Under each arm of a spraying drone, this housing feeds two spray tips and stops them dripping when the pump stops; 1,200 a year. Its upright axis crosses the level axis of a shut-off diaphragm at the datum. A 16 mm stalk tube with a 13 mm bore ends 16 mm above the datum and carries the whole nozzle. Inside it a push-in hose fitting, 11.5 mm across with an M6 thread 5 mm long, seats at 18 mm. A cap with an M28 x 1.5 thread clamps the 1.5 mm diaphragm on a face 25.5 mm out along the level axis, and a spring in the cap presses the diaphragm's middle inward. A twin nozzle plugs on from below by a quarter turn: it needs a 20 mm spigot ending at -37 mm, with two 4 mm lugs 2.2 mm proud, 6 mm above the end. Pressure is 3 bar, flow 1.6 l/min, and the liquid is pesticide.

Three passages meet in one small housing that pesticide must not attack, so I mould it in polypropylene with 30 % glass. Slides form the collar, the chamber and the outlet.

Liquid enters from above into a 23 mm chamber. In its middle stands a 7 mm seat with a 3.4 mm bore, level with the mouth. The diaphragm rests on it, and only pressure lifts it off and lets liquid into the bore. A rib 5.8 mm wide carries that bore down to the 14 mm outlet.

The chamber's wall is 2.5 mm, about 1.6 mm under the thread. At 3 bar it carries 0.3 x 23/(2 x 1.6) = 2.2 MPa. The M28 thread is cut after moulding, which avoids a parting line across it. The M6 thread is tapped into a 12 mm boss that fits inside the stalk.

A collar 20 mm long grips the stalk. It is slit, with an ear for an M3 screw, so the nozzle can be turned into line and taken off. Its lowest 5 mm are not slit, so with a bore of 16.0 mm, the stalk's own size, a tube or a moulding that is a tenth off would jam there. I make the bore 16.2 mm, which just lets the tube in when both are a tenth off. The screw closes the slit by 3.14 x 0.2 = 0.6 mm to take that up. With both a tenth off the other way it closes by 3.14 x 0.4 = 1.3 mm, so the slit is 1.6 mm wide.

The model, in build123d:

```python
"""Valve body."""

from build123d import *

UP, DOWN = (Align.CENTER, Align.CENTER, Align.MIN), (Align.CENTER, Align.CENTER, Align.MAX)
CUT = Mode.SUBTRACT
CLEAR = {3: 3.4, 4: 4.5, 5: 5.5, 6: 6.6}  # ISO 273 medium
STALK_D = 16
COLLAR_BORE = STALK_D + 0.2  # lets the stalk in when both are a tenth off; the slit takes up the play
COLLAR_D, COLLAR_Z, COLLAR_H, COLLAR_RIM_D, EAR_Y, EAR_Z, EAR_W = 21, 16, 20, 25, -13.5, 29, 8
CUP_D, CUP_BORE, CUP_BACK, CUP_MOUTH, SEAT_D, SEAT_BORE, RIB_W = 28, 23, -11, 25.5, 7, 3.4, 5.8  # the chamber's outside, bore, back and mouth; its seat and rib
INLET_THREAD = (6, 5)
INLET_BOSS = (12, 2)
INLET_CORE = 4.4
DROP_D, DROP_BORE, DROP_Z = 20, 14, -37
LUG_D = 4
LUG_OUT = 2.2
LUG_BACK = 6


def spun(*profile):
    """A body of revolution about z from (radius, z) corners."""
    with BuildPart() as body:
        with BuildSketch(Plane.XZ):
            Polygon(*profile, align=None)
        revolve(axis=Axis.Z)
    return body.part


def valve_cores():
    """The three hollows of the valve body: collar and inlet, chamber and seat, outlet."""
    with BuildPart() as inlet:
        boss, top = COLLAR_Z + INLET_BOSS[1], COLLAR_Z + COLLAR_H
        add(spun((0, CUP_BORE / 2 - 2), (INLET_CORE / 2, CUP_BORE / 2 - 2), (INLET_CORE / 2 + 0.1, boss), (INLET_BOSS[0] / 2 - 0.1, boss), (INLET_BOSS[0] / 2, COLLAR_Z),
                 (COLLAR_BORE / 2, COLLAR_Z), (COLLAR_BORE / 2, top - 0.6), (COLLAR_BORE / 2 + 0.5, top), (0, top)))
        with Locations((0, EAR_Y, COLLAR_Z + COLLAR_H)):
            Box(1.6, 12, COLLAR_H - 5, align=DOWN)  # the slit closes by up to 1.3
    with BuildPart() as chamber:
        back = CUP_BACK + 2.5
        with Locations(Rot(-90, 0, 0)):
            add(spun((0, back), (CUP_BORE / 2 - 5, back + 0.4), (CUP_BORE / 2 - 0.3, back + 5), (CUP_BORE / 2, CUP_MOUTH), (0, CUP_MOUTH)))
            add(spun((0, back), (SEAT_D / 2 + 0.3, back), (SEAT_D / 2, CUP_MOUTH), (SEAT_BORE / 2 + 0.15, CUP_MOUTH), (SEAT_BORE / 2 - 0.1, back + 1), (0, back + 1)), mode=CUT)
        with BuildSketch(Plane.XZ.offset(-back)), Locations((0, -CUP_BORE / 2 + 3)):  # a rib carries the outlet down from the seat
            Rectangle(RIB_W, CUP_BORE / 2)
        extrude(amount=back - SEAT_D / 2, taper=1, mode=CUT)
    with BuildPart() as outlet:
        top = -CUP_D / 2 - 0.5
        add(spun((0, DROP_Z), (DROP_BORE / 2 + 0.25, DROP_Z), (DROP_BORE / 2, top), (SEAT_BORE / 2 - 0.1, top), (SEAT_BORE / 2 - 0.3, 0), (0, 0)))
    return inlet.part, chamber.part, outlet.part


def lugs(d):
    """The two lugs of a quarter-turn joint on a spigot along z."""
    with BuildPart() as pair:
        with Locations(Rot(0, 90, 0), Rot(0, -90, 0)):
            Cone(LUG_D / 2 + 0.1, LUG_D / 2, d / 2 + LUG_OUT, align=UP)
    return pair.part


def valve_outside():
    with BuildPart() as body:
        with Locations(Rot(-90, 0, 0)):
            add(spun((0, CUP_BACK), (CUP_D / 2 - 6, CUP_BACK + 0.5), (CUP_D / 2, CUP_BACK + 6.5), (CUP_D / 2, CUP_MOUTH), (0, CUP_MOUTH)))
        add(spun((0, 5), (COLLAR_D / 2 - 2, 5), (COLLAR_D / 2 - 2, COLLAR_Z - 2.8), (COLLAR_RIM_D / 2, COLLAR_Z - 2.4), (COLLAR_RIM_D / 2, COLLAR_Z - 0.2), (COLLAR_D / 2, COLLAR_Z + 0.2),
                 (COLLAR_D / 2, COLLAR_Z + COLLAR_H), (0, COLLAR_Z + COLLAR_H)))
        add(spun((0, -5), (DROP_D / 2 - 2, -5), (DROP_D / 2 - 2, -CUP_D / 2 + 2), (DROP_D / 2, -CUP_D / 2 - 1), (DROP_D / 2, DROP_Z), (0, DROP_Z)))
        with BuildSketch(Plane.YZ), Locations((EAR_Y + 2.5, EAR_Z)):
            SlotOverall(14, 9)
        extrude(amount=EAR_W / 2, both=True, taper=3)
        with Locations((0, 0, DROP_Z + LUG_BACK)):
            add(lugs(DROP_D))
    return body.part


def valve_moulding():
    with BuildPart() as body:
        add(valve_outside())
        for core in valve_cores():
            add(core, mode=CUT)
        with Locations(Pos(0, EAR_Y, EAR_Z) * Rot(0, 90, 0)):
            Cylinder(CLEAR[3] / 2, EAR_W, mode=CUT)
    return body.part


with BuildPart() as body:
    add(valve_moulding())
    with Locations((0, 0, COLLAR_Z + INLET_BOSS[1])):
        Cylinder(INLET_THREAD[0] / 2, COLLAR_Z + INLET_BOSS[1] - CUP_BORE / 2 + 2, align=DOWN, mode=CUT)

result = body.part
```
